A coiled control cable surrounds the load chain of a hoist. Its two ends are led along five supports, three under the hoist's body and two on the control box. One design has to serve all five.

- Cable: 7.5 mm across, with a soft plastic jacket. Its middle lies 13 mm from the fixing hole and 5 mm out from the fixing face, and it runs square to the line between them.
- Under the body: round ears, 17 mm across, of 2 mm steel with a 5.5 mm hole. The cable passes below the ear.
- On the box: 9 mm plastic bosses with a 2.9 mm pilot hole.
- The coil weighs 0.44 kg, or 4.3 N, and tugs as it stretches over 5 m of travel. The cable must not slide or chafe.
- Quantity: 5 per hoist, 20,000 a year.

Five places with the same offset can share one part, and 20,000 a year pay for a progressive die. The hanger is a T of 1 mm DC01 sheet, stamped and zinc-plated.

A 13 mm eye with a 5.2 mm hole takes an M5 screw on the ears or a tapping screw in the plastic. An 11 mm wide arm leads from it, turns up beside the cable and ends in a bar curved over it. The bar's inside radius is the cable's own 3.75 mm, so it bears on the jacket with a face, not an edge.

The bar is 20 mm long, so 4.5 mm stands out on each side of the arm. Each of these wings takes a 3 mm cable tie, and the two ties keep the cable from sliding or twisting. The wings cover only 80° of the cable, so that a tie can draw both together.

If one hanger holds the whole coil, its arm sees 4.3 × 4.5 / 1.83 = 11 N/mm².

The model, in build123d:

```python
"""Cable hanger. A stamped T: its eye at the origin, its bar curved over the cable."""

from math import cos, radians, sin, tan
from build123d import *

def polar(radius, angle, centre=(0, 0)):
    return (centre[0] + radius * cos(radians(angle)), centre[1] + radius * sin(radians(angle)))


CABLE_D = 7.5
HANGER_T, HANGER_W, HANGER_BAR, HANGER_REACH, HANGER_RISE = 1, 11, 20, 13, 5
CUT, CLIP = Mode.SUBTRACT, Mode.INTERSECT


def turned(profile, at=Plane.XY, mode=Mode.ADD):
    """Revolves (radius, height) corners about the normal of one plane or several. A pair of points is an arc through the first; a third number rounds that corner."""
    with BuildSketch() as half:
        with BuildLine():
            here = profile[0][:2]
            for step in [*profile[1:], profile[0]]:
                if isinstance(step[0], tuple):
                    ThreePointArc(here, *step[:2])
                    here = step[1]
                else:
                    Line(here, step[:2])
                    here = step[:2]
        make_face()
        for corner in profile:
            if len(corner) > 2:
                fillet(half.vertices().sort_by_distance(corner[1] if isinstance(corner[0], tuple) else corner[:2])[0], corner[2])
    solid = revolve(Plane.XZ * half.sketch, Axis.Z, mode=Mode.PRIVATE).solid()
    add([solid.moved(plane.location) for plane in (at if isinstance(at, list) else [at])], mode=mode)


def boss(d, start, end, at=Plane.XY, draft=0, mode=Mode.ADD):
    """A round of diameter d at start, which widens toward end by the draft."""
    turned([(0, start), (d / 2, start), (d / 2 + abs(end - start) * tan(radians(draft)), end), (0, end)], at, mode)


def bore(d, start, end, at=Plane.XY, draft=0):
    boss(d, start, end, at, draft, CUT)


def prism(outline, start, end, at=Plane.XY, mode=Mode.ADD):
    extrude(at.offset(start) * outline, end - start, dir=at.z_dir, mode=mode)


def figure(*corners):
    """A polygon; a third number rounds that corner."""
    with BuildSketch() as outline:
        with BuildLine():
            Polyline([c[:2] for c in corners], close=True)
        make_face()
        for c in corners:
            if len(c) > 2:
                fillet(outline.vertices().sort_by_distance(c[:2])[0], c[2])
    return outline.sketch


X = Vector(1, 0, 0)
Y = Vector(0, 1, 0)
SADDLE = Plane((HANGER_REACH, 0, HANGER_RISE), X, -Y)


def sector(radius, start, end):
    return figure((0, 0), *(polar(radius, start + (end - start) * k / 2) for k in range(3)))


r, half = CABLE_D / 2, HANGER_W / 2
knee = HANGER_REACH - r
with BuildPart() as hanger:
    boss(CABLE_D + 2 * HANGER_T, -HANGER_BAR / 2, HANGER_BAR / 2, SADDLE)
    bore(CABLE_D, -HANGER_BAR, HANGER_BAR, SADDLE)
    prism(sector(CABLE_D, 50, 180), -HANGER_BAR, HANGER_BAR, SADDLE, CLIP)
    for s in (-1, 1):
        prism(sector(CABLE_D, 130, 190), s * half, s * HANGER_BAR, SADDLE, CUT)
    prism(figure((0, 0), (knee, 0, 2 * HANGER_T), (knee, HANGER_RISE), (knee - HANGER_T, HANGER_RISE), (knee - HANGER_T, HANGER_T, HANGER_T), (0, HANGER_T)), -half, half, Plane.XZ)
    boss(HANGER_W + 2, 0, HANGER_T)
    bore(5.2, 0, HANGER_T)

result = hanger.part
```
